This plate joins a guide wheel's arm to two linear carriages on an outdoor track robot, and the wheel pushes along the rails with up to 780 N, 224 mm below and 132 mm in front of the spring that holds it, which lies behind the plate. On two of a robot's four plates the wheel also drives, and at its rated 32 N m the guide beam pulls or pushes it square to the plate with 427 N, 75 mm from the wheel's axis on the beam's side. From the middle of the arm's width, level with the spring (along the rails, negative towards the guide beam; up, in mm) the carriages behind it are 44 mm wide, centred at −5; ±47, with M5 threads 50 × 32 mm apart, and the arm in front, 54 mm wide, is held by M5 screws at ±20.5; ±21 and ±54. Two spring lugs behind it have M4 threads at −110 and +19; ±13, a clamp nut 42 mm high slides between them and must not turn, and 48 plates are needed a year.

The wheel's moment is 780 × 0.224 = 175 N m, or 87 N m on each carriage, and it tries to turn the carriages under their screws. I mill the slide from 6061 plate and leave ledges 2.5 mm high on its back.

- **Carriage seats:** the ledges stand 44.2 mm apart round each 44 mm carriage and back up the screws' friction.
- **Nut guide:** the two inner ledges face each other 42.8 mm apart, so they also keep the 42 mm nut from turning.
- **Shape:** 146 mm high over the carriages, then tapering to a 66 mm tip that reaches the inner lug. Windows lighten the tip.
- **Front face:** the arm covers some of the carriage and lug screws, so all their heads are sunk below it.

The body is 10 mm thick under the ledges. The wheel's overhang in front adds 780 × 0.132 = 103 N m, which pulls a carriage screw with up to 515 N. A driven wheel's 427 N act 271 mm below the upper carriage and pull the lower one, 94 mm under it, with 427 × 271 / 94 = 1231 N, or 308 N a screw. They also act 70 mm beside the carriages' middle, and these 427 × 0.070 = 30 N m add 150 N, so a screw there bears up to 973 N.

The part in CadQuery (millimetres):

```python
"""Slide. Origin on its back, behind the middle of the wheel arm."""

import cadquery as cq

CLEAR = {3: 3.4, 4: 4.5, 5: 5.5, 6: 6.6, 8: 9.0}  # ISO 273 medium
RAIL_Z = 47
CARRIAGE_W = 44
CARRIAGE_HOLES = (50, 32)
CARRIAGE_X = -5
SLIDE_T, SLIDE_TIP, SLIDE_END, SLIDE_H, SLIDE_TIP_H, SLIDE_SHOULDER = 10, 118, 28, 146, 66, 38
LEDGE_W, LEDGE_H, LEDGE_PLAY = 3.5, 2.5, 0.2  # each carriage lies between two ledges on the slide's back, which back up its screws against the wheel's moment
CARRIAGE_SINK, LUG_SINK = 5.5, 6.4
LUG_T = 16
LUG_SCREW_Z = 13
LUG_X = (-SLIDE_TIP + LUG_T / 2, 19)
ARM_SCREWS = [(x, z) for x in (-20.5, 20.5) for z in (-54, -21, 21, 54)]
BOTH = (-1, 1)

CARRIAGE_SCREWS = [(CARRIAGE_X + a * CARRIAGE_HOLES[0] / 2, side * RAIL_Z + b * CARRIAGE_HOLES[1] / 2) for side in BOTH for a in BOTH for b in BOTH]
LUG_SCREWS = [(x, side * LUG_SCREW_Z) for x in LUG_X for side in BOTH]
LEDGE_Z = RAIL_Z - (CARRIAGE_W + LEDGE_PLAY) / 2, RAIL_Z + (CARRIAGE_W + LEDGE_PLAY) / 2  # the faces that a carriage lies between

tip, shoulder, h = -SLIDE_TIP, -SLIDE_SHOULDER, SLIDE_H / 2
thickness = LEDGE_H + SLIDE_T
back = cq.Workplane("XZ", origin=(0, LEDGE_H, 0))
front = cq.Workplane("XZ", origin=(0, -SLIDE_T, 0))

plate = (
    back.polyline([(tip, -SLIDE_TIP_H / 2), (shoulder, -h), (SLIDE_END, -h), (SLIDE_END, h), (shoulder, h), (tip, SLIDE_TIP_H / 2)])
    .close()
    .extrude(thickness)
    .edges("|Y and (<X or >X)")
    .fillet(3)
)

# windows
plate = plate.cut(
    cq.Workplane("XZ", origin=(-55, LEDGE_H, 0)).rect(90, 34).extrude(thickness).edges("|Y").fillet(3.5)
)
for side in BOTH:
    window = (
        cq.Workplane("XZ", origin=(0, LEDGE_H, 0))
        .polyline([(-112, side * 26), (shoulder - 2, side * 26), (shoulder - 2, side * 62)])
        .close()
        .extrude(thickness)
        .edges("|Y")
        .fillet(3.5)
    )
    plate = plate.cut(window)

plate = plate.copyWorkplane(front).pushPoints(ARM_SCREWS).hole(5)

# the back between the ledges
plate = (
    plate.copyWorkplane(cq.Workplane("XZ"))
    .rect(3 * SLIDE_TIP, 2 * (LEDGE_Z[0] - LEDGE_W))
    .pushPoints([(0, side * RAIL_Z) for side in BOTH])
    .rect(3 * SLIDE_TIP, LEDGE_Z[1] - LEDGE_Z[0])
    .cutBlind(-LEDGE_H)
)

for size, head, sink, spots in ((5, 9.5, CARRIAGE_SINK, CARRIAGE_SCREWS), (4, 8, LUG_SINK, LUG_SCREWS)):
    plate = plate.copyWorkplane(front).pushPoints(spots).cboreHole(CLEAR[size], head, sink)

result = plate
```
